Design the holder for the steel ball on which a small rover's tail rolls.

- The ball is 11 mm in diameter and turns every way. Its centre lies 6.6 mm below the flat face that the holder is mounted on.
- Pupils push the ball in and pull it out by hand, and it must stay in when the rover is lifted.
- Two 2-56 screws (2.18 mm) come up from below, 13.5 mm apart across the rover. Their heads are 4.1 mm across and 1.3 mm high.
- The mounting face slopes 5.3° down towards the tail, and the rover crosses 1 mm joints.
- The ball carries up to 11 N, on clean indoor floors, without grease.
- The tail above is 19.5 mm wide.
- Quantity: 5,000 a year.

The ball slides in its seat without grease, so I choose acetal, which runs well on steel and springs back. Injection moulding forms the seat and the snap together.

A 2 mm flange with two ears takes the screws. The load goes straight up into a dimple in this flange, which leaves a 1 mm floor. The seat has 0.1 mm of play around the ball.

Two lips, 1.1 to 1.3 mm thick, reach past the ball's middle to a 10.73 mm mouth, 0.27 mm under the ball. I estimate 25 N to snap it in or out, to be tested. The lips end 2 mm below the ball's centre, so even the lower, rear one clears the floor by 2.9 mm.

A 4.4 mm slot between the lips follows the screw line and lets the 4.1 mm heads pass.

In the mould, slides form the lips' outsides. They draw back first, so the lips can spring off the ball-shaped core.

The model, in FreeCAD:

```python
"""Caster socket. Two thin lips reach past the ball's middle and spring from the flange; the slot between them passes the screw heads. The ball bears in a dimple of the flange."""

import FreeCAD as App
import Part
from FreeCAD import Vector
import math

HOLE_2 = 2.5
CASTER_HOLES = 13.5
LUG_W = 5
LUG_SPAN = 18.5
LUG_R = 1.5
LUG_T = 2
BALL_D, CUP_D, CUP_SLOT, LIP_R = 11, 13.6, 4.4, 2
BALL_PLAY, CUP_FLOOR, CUP_ROOT_R = 0.1, 1, 0.6
CUP_LIP, CUP_LEAD = 1.6, 0.4  # the mouth is 0.27 under the ball, which snaps in and out with about 25 N
BALL_DROP = CUP_FLOOR + BALL_PLAY + BALL_D / 2
DRAFT = 1
SLOPE = math.tan(math.radians(DRAFT))


def corner_arc(before, corner, after, radius):
    """The arc that rounds a corner, with its start and end points."""
    u = (before - corner).normalize()
    v = (after - corner).normalize()
    half = u.getAngle(v) / 2
    start = corner + u * (radius / math.tan(half))
    end = corner + v * (radius / math.tan(half))
    middle = corner + (u + v).normalize() * (radius / math.sin(half) - radius)
    return Part.Arc(start, middle, end).toShape(), start, end


def ball_arc(start, end):
    """The arc around the ball's centre between two points of the seat."""
    centre = Vector(0, 0, -BALL_DROP)
    middle = centre + (start + end - centre * 2).normalize() * seat
    return Part.Arc(start, middle, end).toShape()


def caster_flange():
    lug = Part.makeBox(LUG_SPAN, LUG_W, LUG_T, Vector(-LUG_SPAN / 2, -LUG_W / 2, -LUG_T))
    lug = lug.makeFillet(LUG_R, [e for e in lug.Edges if e.BoundBox.ZLength > LUG_T / 2])
    flange = Part.makeCylinder(CUP_D / 2, LUG_T, Vector(0, 0, -LUG_T)).fuse(lug).removeSplitter()
    for x in (-CASTER_HOLES / 2, CASTER_HOLES / 2):
        flange = flange.cut(Part.makeCylinder(HOLE_2 / 2, LUG_T + 2, Vector(x, 0, -LUG_T - 1)))
    return flange


seat = BALL_D / 2 + BALL_PLAY
lip_r, lip_z = math.sqrt(seat**2 - CUP_LIP**2), -BALL_DROP - CUP_LIP
mouth_z = lip_z - CUP_LEAD
depth = -LUG_T - mouth_z

# lips
cone = Part.makeCone(CUP_D / 2 - SLOPE * depth, CUP_D / 2, depth, Vector(0, 0, mouth_z))
x = -CUP_D
top = Vector(x, CUP_SLOT / 2, -LUG_T)
corner = Vector(x, CUP_SLOT / 2 + SLOPE * depth, mouth_z)
outer = Vector(x, CUP_D, mouth_z)
arc, start, end = corner_arc(top, corner, outer, LIP_R)
outline = Part.Wire([
    Part.makeLine(top, start),
    arc,
    Part.makeLine(end, outer),
    Part.makeLine(outer, Vector(x, CUP_D, -LUG_T)),
    Part.makeLine(Vector(x, CUP_D, -LUG_T), top),
])
lip = cone.common(Part.Face(outline).extrude(Vector(2 * CUP_D, 0, 0)))
other_lip = lip.rotated(Vector(0, 0, 0), Vector(0, 0, 1), 180)
socket = caster_flange().fuse([lip, other_lip]).removeSplitter()

# room for the ball
floor = Vector(0, 0, -CUP_FLOOR)
dimple = Vector(math.sqrt(seat**2 - (BALL_DROP - LUG_T) ** 2), 0, -LUG_T)
root = Vector(seat - SLOPE * (BALL_DROP - LUG_T), 0, -LUG_T)
middle = Vector(seat, 0, -BALL_DROP)
lip_edge = Vector(lip_r, 0, lip_z)
mouth = Vector(lip_r + CUP_LEAD / 2, 0, mouth_z)
mouth_centre = Vector(0, 0, mouth_z)
arc, start, end = corner_arc(dimple, root, middle, CUP_ROOT_R)
profile = Part.Wire([
    ball_arc(floor, dimple),
    Part.makeLine(dimple, start),
    arc,
    Part.makeLine(end, middle),
    ball_arc(middle, lip_edge),
    Part.makeLine(lip_edge, mouth),
    Part.makeLine(mouth, mouth_centre),
    Part.makeLine(mouth_centre, floor),
])
room = Part.Face(profile).revolve(Vector(0, 0, 0), Vector(0, 0, 1), 360)

result = socket.cut(room).removeSplitter()
Part.show(result)
```
